- Houses a compression spring that helps to balance a robot's arm, and carries the spring's force from a cap at the top to an anchor at the bottom.
- Heights count from the anchor's foot.
- Anchor: the can stands on a shoulder at 16 mm. A 12 mm cross pin at 40 mm holds it.
- Cap: its flange rests on the can's top at 559 mm and is welded there all round. The plugs of cap and anchor are turned to suit the can's bore.
- Spring: 62 mm outside, 52.5 mm mean diameter, 505 mm long when free. It must not bow sideways.
- Rubber bellows around the can: 74 mm inside its folds, moving lengthwise.
- Force: 470 to 3,300 N, pulling the can's ends apart.
- Greased inside.
- Wanted: 1,600 a year.

The spring is nearly ten times as long as its mean diameter, so it would bow without a guide. A tube close around it does that and carries the pull as well.

Between the 62 mm spring and the 74 mm bellows, a 70 x 2 mm tube leaves 2 mm all round on both sides. That size is sold as precision tube with a smooth bore, so the can is only sawn to 543 mm and drilled. S235 welds to the cap without preheating.

At the cross holes about 380 mm² remain, and 3,300 N gives 9 N/mm². The pin presses on two walls of 2 mm: 3,300 / (2 × 12 × 2) = 69 N/mm², which S235 bears.

The holes are 12.2 mm, so the pin slides through the can and can grip in the anchor. They lie 24 mm from the lower end. The can is blackened after welding.

The part in CadQuery (millimetres):

```python
"""Spring can."""

import cadquery as cq

ARM_LENGTH = 950
BALANCER_RISE = 230
BALANCER_LENGTH = ARM_LENGTH - BALANCER_RISE
YOKE_TOP = 90
YOKE_UNDER = 45
CUFF_H = 16
BELLOWS_LENGTH = BALANCER_LENGTH - YOKE_TOP - YOKE_UNDER
CAN_D = 70
CAN_WALL = 2
CAN_GAP = 3
CAN_PIN_D = 12
CAN_PIN_Z = 40
CAP_FLANGE = 7
CAP_H = 25
CAN_BORE = CAN_D - 2 * CAN_WALL
CAP_Z = BELLOWS_LENGTH - CUFF_H - CAN_GAP - CAP_H
CAN_ENDS = (CUFF_H, CAP_Z + CAP_H - CAP_FLANGE)

can = (
    cq.Workplane("XY", origin=(0, 0, CAN_ENDS[0]))
    .circle(CAN_D / 2)
    .circle(CAN_BORE / 2)
    .extrude(CAN_ENDS[1] - CAN_ENDS[0])
)

pin_hole = (
    cq.Workplane("XZ", origin=(0, 0, CAN_PIN_Z))
    .circle((CAN_PIN_D + 0.2) / 2)
    .extrude(CAN_D, both=True)
)

result = can.cut(pin_hole)
```
